Design the long side member of the welded top frame under a tube-straightening machine's table. There is one at the front and one at the back.

- Datum: the machine's middle, with heights from the floor.
- The frame is 1,846 x 410 mm outside. End rails, 60 mm high and 40 mm wide, close it at right angles, their ends cut at 45 degrees.
- The table's underside lies at 720 mm. Door openings below reach up to 660 mm.
- Legs of 60 x 40 mm tube stand under the rail at 685 mm either side of the middle, and a post of the same tube at the middle.
- Cross rails 330 mm long fit between the two long rails. Gussets brace the overhanging ends from the legs.
- Load: as an upper limit, the machine's whole 380 kg (3,730 N) at any point of one rail.
- 240 are needed a year.

The neighbours leave a space 60 mm high and 40 mm wide, so the choice is what to fill it with. Rectangular tube of S235 with a 3 mm wall is light, welds well and needs only sawing.

The worst place for the load is the rail's end, 208 mm beyond the leg's outer face. There 3,730 x 208 = 776,000 N mm acts on a section modulus of about 8,700 mm³, which gives 89 N/mm² without the gussets' help. S235 yields at 235. The 60 mm side stands upright, which makes the rail nearly twice as stiff against the table's weight as it would be lying flat.

Both ends are mitred at 45 degrees, so the rail is 1,846 mm long outside and 1,766 mm inside. It meets the end rails in a closed corner, with no open tube end to cap. Painting follows welding.

The part in FreeCAD (millimetres):

```python
"""Long rail, as it lies at the front; the back one is turned half round.

It runs along X, with Z up and its outer face toward -Y. The origin is the middle of its length and section:
690 mm above the floor and 185 mm in front of the machine's middle.
"""

import FreeCAD as App
import Part
from FreeCAD import Vector


def both(size, middle=0):
    return middle - size / 2, middle + size / 2


SIDES = (-1, 1)
FRAME_L = 1846
SECTION_H, SECTION_W, SECTION_WALL, SECTION_R = 60, 40, 3, 4.5  # height, width, wall, outer corner radius


def rounded_bar(length, width, height, radius):
    """A bar along X, centred on the origin, with its long edges rounded."""
    bar = Part.makeBox(length, width, height, Vector(-length / 2, -width / 2, -height / 2))
    return bar.makeFillet(radius, [e for e in bar.Edges if e.Length > length - 1])


def box_tube(width, height, wall, radius, length):
    outside = rounded_bar(length, width, height, radius)
    inside = rounded_bar(length, width - 2 * wall, height - 2 * wall, radius - wall)
    return outside.cut(inside)


length = FRAME_L

part = box_tube(SECTION_W, SECTION_H, SECTION_WALL, SECTION_R, length)
bottom, top = both(SECTION_H)
for side in SIDES:
    end, (outer, inner) = side * length / 2, both(SECTION_W)
    outline = Part.makePolygon([
        Vector(end, outer, bottom),
        Vector(end, inner, bottom),
        Vector(end - side * SECTION_W, inner, bottom),
        Vector(end, outer, bottom),
    ])
    part = part.cut(Part.Face(outline).extrude(Vector(0, 0, top - bottom)))

result = part.removeSplitter()
Part.show(result)
```
